An AGV warns people through a 50 mm grille in its front cover, and a small speaker must be held close behind it. Measure from the cover's inner face and the top of the plate below. The grille's centre is 69 mm above the plate, and the deck's underside 121 mm above it. The speaker has a flange 52 mm square with four M3 holes on a 42 mm square, a 44 mm cone opening, and reaches 30 mm back from its flange with its plugs. Two M5 threads in the plate lie 48 mm behind the cover, one 18 mm to the left and one 8 mm to the right of the grille's centre, seen from the front. The speaker weighs 60 g; floor joints shake it. Five brackets a year will do.

Sixty grams need little strength, but the speaker must stand upright near the cover while its screws are far behind it. A single L of 3 mm DC01 steel does both, laser-cut and bent once.

The web stands 3 mm behind the cover. The speaker bolts to its rear face and sounds through a 46 mm hole, just wider than the cone's opening. Its four M3 screws thread directly into the web, which gives them six turns.

The foot runs 53 mm back to reach the plate's threads. There the screw heads lie more than 7 mm behind the speaker's plugs, so a key reaches them from above with the speaker already fitted.

At 58 mm wide the web leaves 8 mm from each screw's centre to its edge. It ends 99 mm above the plate, 22 mm under the deck.

CAD program (CadQuery, mm):

```python
"""Speaker bracket. The origin lies on the plate's top, below the grille's centre, at the web's front face: 3 mm behind the cover's inner face. +y runs back."""

import cadquery as cq

MID_Z, MID_T = 231, 15
MID_TOP = MID_Z + MID_T
GRILLE_Z = 315
TAPPED_T = 3
SPEAKER_PITCH = 42
SPEAKER_FOOT = [(-18, 45), (8, 45)]
CLEAR = {3: 3.4, 4: 4.5, 5: 5.5, 6: 6.6, 8: 9, 10: 11}

rise = GRILLE_Z - MID_TOP
top = rise + 30
bend = 2 * TAPPED_T  # outer radius

bracket = (
    cq.Workplane("YZ")
    .moveTo(53, 0)
    .lineTo(53, TAPPED_T)
    .lineTo(bend, TAPPED_T)
    .tangentArcPoint((TAPPED_T, bend), relative=False)
    .lineTo(TAPPED_T, top)
    .lineTo(0, top)
    .lineTo(0, bend)
    .tangentArcPoint((bend, 0), relative=False)
    .close()
    .extrude(29, both=True)
)

# speaker opening and its tapped holes, through the web
bracket = (
    bracket.copyWorkplane(cq.Workplane("XZ", origin=(0, 0, rise)))
    .pushPoints([(0, 0)])
    .hole(46, TAPPED_T)
    .rarray(SPEAKER_PITCH, SPEAKER_PITCH, 2, 2)
    .hole(3, TAPPED_T)
)

# screw holes through the foot
bracket = (
    bracket.copyWorkplane(cq.Workplane("XY", origin=(0, 0, TAPPED_T)))
    .pushPoints(SPEAKER_FOOT)
    .hole(CLEAR[5], TAPPED_T)
)

result = bracket
```
